A guide roller at the nose of a rail-running spray cart touches the outside of a heating pipe and centres the cart. Your part holds the roller's post out from the frame.

From the centre plane, the post's axis is at 296 mm. The post is a 25 mm round bar in 304 stainless whose top is 108 mm above the floor. The roller's middle is 29 mm above the floor. The frame offers the flat underside of a 40 mm wide 304 tube that runs fore and aft, from 185 to 225 mm out and 118 mm above the floor. A cover stands at 350 mm.

The roller may be pushed sideways with 600 N, its rating. It works in splashed fertiliser. 120 a year.

Between the frame's underside and the post's top there are 10 mm, so a flat plate of that thickness joins them directly. It is laser-cut from 304, like both neighbours, and welded to them.

A sideways push at the roller acts 84 mm below the plate's middle: 600 N × 84 mm = 50 N m, bending the plate along its whole free length. At 40 × 10 mm the section modulus is 667 mm³ and the stress 76 MPa. A 6 mm plate would reach 210 MPa, about the yield of 304.

The plate is 131 mm long. It laps the full 40 mm of the frame tube and ends 20 mm beyond the post's axis. Width and end both leave 7.5 mm round the post for its weld. The corners are rounded to 8 mm.

The part in build123d (millimetres):

```python
"""Outrigger. Built about the post's axis, with z = 0 at the post's top, 108 mm above the floor; it is welded under the frame tube, which lies toward -y."""

from build123d import *

Z = Vector(0, 0, 1)
TUBE = 40
ARM_Y = 205
RAIL_PIPE, RAIL_GAUGE = 50, 500
RAIL_PLAY = 6  # the drift to either side that the guide rollers allow
GUIDE_ROLLER_D = 30
GUIDE_ROLLER_Y = (RAIL_GAUGE + RAIL_PIPE + GUIDE_ROLLER_D) / 2 + RAIL_PLAY
OUTRIGGER_W, OUTRIGGER_T = 40, 10


def both(half):
    return -half, half


def outline(points, plane=Plane.XY, r=0):
    """A closed polygon as a sketch, its corners rounded by r."""
    with BuildSketch(plane) as sketch:
        with BuildLine():
            Polyline(*points, close=True)
        make_face()
        if r:
            fillet(sketch.vertices(), r)
    return sketch.sketch


def rounded(xs, ys, r, plane=Plane.XY):
    return outline([(xs[0], ys[0]), (xs[1], ys[0]), (xs[1], ys[1]), (xs[0], ys[1])], plane, r)


FACE = TUBE / 2

with BuildPart() as plate:
    extrude(rounded(both(OUTRIGGER_W / 2), (ARM_Y - FACE - GUIDE_ROLLER_Y, OUTRIGGER_W / 2), 8), OUTRIGGER_T, dir=Z)

result = plate.part
```
